Three M3 pan-head screws hold a plastic belt wheel on the end of a hollow shaft. Alone, their 5.6 mm heads would sink into the plastic and the joint would loosen. A part is needed between heads and wheel.

- The screws lie on a 10 mm radius, 120 degrees apart, and pull with about 1 kN each.
- The wheel's web has a 14.2 mm bore and 3.2 mm screw holes. A cable bush for a 14 mm hole passes through the middle.
- The web rests on the shaft's end, a flat face from 14.8 to 24.4 mm in diameter.
- A magnet boss on the wheel begins 16.3 mm from the axis.
- The screws are 10 mm long, the web is 3 mm thick, and at least 5 mm of thread should engage.
- Belt torque is up to 1.35 Nm.
- Each light has two such joints: 4,000 a year.

One ring under all three heads spreads their pull and cannot turn with a screw, as loose washers can. It is laser-cut from 1.5 mm steel sheet, tumbled to take off the burr, and zinc-plated.

The bore is 14.2 mm, to match the web and pass the bush. The outside is 28 mm: the heads reach 12.8 mm from the axis, and the magnet boss is still 2.3 mm away. Three bare heads would bear on about 50 mm², or 60 MPa at 3 kN. The ring bears on about 430 mm², or 7 MPa. On the web's other side the shaft's end is smaller, about 270 mm² without the screw holes, so the plastic there takes 11 MPa, which it can hold for years.

With 1.5 mm of ring and 3 mm of web, 5.5 mm of screw is left in the shaft. At a friction of 0.2 the clamped faces hold 600 N, against 1,350 / 10 = 135 N from the belt.

The model, in FreeCAD:

```python
"""Clamp ring."""

import FreeCAD as App
import Part
from FreeCAD import Vector

SHEET = 1.5
SHAFT_BORE = 14

clamp = Part.makeCylinder(28 / 2, SHEET)
bore = Part.makeCylinder((SHAFT_BORE + 0.2) / 2, SHEET + 2, Vector(0, 0, -1))

hole = Part.makeCylinder(3.2 / 2, SHEET + 2, Vector(10, 0, -1))
holes = [
    hole.rotated(Vector(0, 0, 0), Vector(0, 0, 1), 90 + i * 360 / 3)
    for i in range(3)
]

clamp = clamp.cut([bore] + holes)

result = clamp
Part.show(result)
```
